This upright runs down the inner side of the shank, from an adjustable lap below the knee to a free hinge at the ankle. Heights are below the knee axis, distances from the leg's middle.

Lap: a lever with 4.3 mm holes every 10 mm from 60 to 110 lies against its outer face, at 65 mm. M4 screws enter through the lever, and nothing may be fitted on the leg side. The length must set 30 mm either way. Calf band: two M3 screws at 138 and 152, on the leg side; its padding ends at 178. Ankle: a 6 mm pin pilot at 400. A fork, tapped M4 at 367 and 376, bears on the outer face, here at 46 mm. The hinge's bronze flange is 16 mm across.

The band can push 300 N fore or aft, with both ends hinged. Worn against clothing. Five a year.

The push at the calf band makes this a beam between two hinges. The longest setting is the worst, with the band 175 mm below the knee: 300 N × 175 × 255 / 430 = 31.1 N m, edgewise. A bar 16 wide and 4 thick has about 168 mm³ there after the M3 hole and the rounding of its edges, so it sees 185 MPa. 6061-T6 yields at 240 or more and carries that, and 4 mm also gives the M4 screws their thread.

The outer face moves in by 19 mm between lap and ankle. I put that step between 220 and 296 mm, clear of the band's padding and of the fork, at a slope of 14°. The bends have a 16 mm inner radius, four times the thickness, because hard-tempered 6061 cracks over a tight one.

Seven M4 holes at 10 mm pitch, from 70 to 130, give the lap its range. The ankle end has a 20 mm round head to back the hinge's flange. It is cut by laser, rounded along its edges, bent, then drilled in a jig, so that the holes are true to the bent shape, deburred and anodised. Sharp edges would fray the clothing, so they are rounded by 0.5 mm all round; the head keeps 19 mm of flat behind the hinge's 16 mm flange.

The part in FreeCAD (millimetres):

```python
"""Inner shank bar. The origin is on the knee axis, in the leg's middle: X forward, Y up, Z toward the leg's outer side. Heights below the knee and distances to this bar are therefore negative."""

import math
import FreeCAD as App
import Part
from FreeCAD import Vector

SHANK_LENGTH = 400  # knee to ankle; the lapped bars set it from 370 to 430
CLEAR = {2.5: 2.9, 3: 3.4, 4: 4.5, 5: 5.5}
BAR_WIDTH = 20
ADJUST = 10
INNER_BAR = 4
INNER_WIDTH = 16
INNER_BEND = 16
INNER_EDGE = 0.5  # rounding of the edges, which would fray the clothing
KNEE_BOX_X = 94
LEVER_END = -128
SHANK_BAR_TOP = -60
INNER_SHANK_X, INNER_ANKLE_X, INNER_JOGGLE = -61, -42, (-220, -296)
HINGE_HEAD = 10
HINGE_PILOT = 6
FORK_SCREWS = (24, 33)
CUFF_SCREWS = (-7, 7)
CALF_Z = -145


def strip(corners, radii, thickness):
    """The section of a bent strip, from the corners of its middle line and the radii of that line."""
    points = [Vector(0, y, z) for y, z in corners]
    ways = [(b - a).normalize() for a, b in zip(points, points[1:])]
    left = [Vector(0, -w.z, w.y) for w in ways]
    edges, ends = [], []
    for off in (thickness / 2, -thickness / 2):
        first = here = points[0] + left[0] * off
        for k, radius in enumerate(radii):
            side = 1 if ways[k].cross(ways[k + 1]).x > 0 else -1
            middle = (left[k] + left[k + 1]).normalize()
            centre = points[k + 1] + middle * (side * radius / middle.dot(left[k]))
            start, mid, end = [centre + n * (off - side * radius) for n in (left[k], middle, left[k + 1])]
            edges.append(Part.LineSegment(here, start).toShape())
            edges.append(Part.Arc(start, mid, end).toShape())
            here = end
        last = points[-1] + left[-1] * off
        edges.append(Part.LineSegment(here, last).toShape())
        ends.append((first, last))
    (a0, a1), (b0, b1) = ends
    edges += [Part.LineSegment(a0, b0).toShape(), Part.LineSegment(a1, b1).toShape()]
    return Part.Face(Part.Wire(Part.sortEdges(edges)[0]))


def bar_outline(width, low, high, head, corner=3, neck=10):
    """A bar with rounded top corners, and with a round head of radius head at its low end."""
    half = width / 2
    neck_x = half + neck
    rise = math.sqrt((head + neck) ** 2 - neck_x ** 2)
    neck_y = low + rise
    turn = math.asin(rise / (head + neck))
    touch_x = neck_x * head / (head + neck)
    touch_y = low + rise * head / (head + neck)
    slant = corner * (1 - math.sqrt(0.5))
    edges = [
        Part.LineSegment(Vector(-half + corner, high, 0), Vector(half - corner, high, 0)).toShape(),
        Part.Arc(Vector(touch_x, touch_y, 0), Vector(0, low - head, 0), Vector(-touch_x, touch_y, 0)).toShape(),
    ]
    for s in (1, -1):
        top = Vector(s * (half - corner), high, 0)
        shoulder = Vector(s * half, high - corner, 0)
        waist = Vector(s * half, neck_y, 0)
        bend = Vector(s * (neck_x - neck * math.cos(turn / 2)), neck_y - neck * math.sin(turn / 2), 0)
        edges += [
            Part.Arc(top, Vector(s * (half - slant), high - slant, 0), shoulder).toShape(),
            Part.LineSegment(shoulder, waist).toShape(),
            Part.Arc(waist, bend, Vector(s * touch_x, touch_y, 0)).toShape(),
        ]
    return Part.Face(Part.Wire(Part.sortEdges(edges)[0]))


def joggle(faces, kinks, thickness, radius):
    """The section of a bar that steps from one plane to another; faces: where its middle lies above and below the two kinks."""
    corners = [(500, faces[0]), (kinks[0], faces[0]), (kinks[1], faces[1]), (-500, faces[1])]
    return strip(corners, [radius + thickness / 2] * 2, thickness)


CALF_SCREWS = [CALF_Z + z for z in CUFF_SCREWS]
SHANK_HOLES = range(SHANK_BAR_TOP - ADJUST, LEVER_END - ADJUST, -ADJUST)

section = joggle((INNER_SHANK_X - INNER_BAR / 2, INNER_ANKLE_X - INNER_BAR / 2), INNER_JOGGLE, INNER_BAR, INNER_BEND)
bar = section.translated(Vector(-BAR_WIDTH, 0, 0)).extrude(Vector(2 * BAR_WIDTH, 0, 0))
outline = bar_outline(INNER_WIDTH, -SHANK_LENGTH, SHANK_BAR_TOP, HINGE_HEAD)
bar = bar.common(outline.extrude(Vector(0, 0, -KNEE_BOX_X)))

top_edges = [e for e in bar.Edges if abs(e.CenterOfMass.y - SHANK_BAR_TOP) < 0.01 and e.BoundBox.XLength > 1]
bar = bar.makeFillet(INNER_EDGE, top_edges)  # from the two top edges it runs on all round both faces

holes = []
for heights, d in ((SHANK_HOLES, 4), (CALF_SCREWS, 3), ([y - SHANK_LENGTH for y in FORK_SCREWS], CLEAR[4]), ([-SHANK_LENGTH], HINGE_PILOT)):
    for y in heights:
        holes.append(Part.makeCylinder(d / 2, KNEE_BOX_X, Vector(0, y, -KNEE_BOX_X)))

result = bar.cut(holes)
Part.show(result)
```
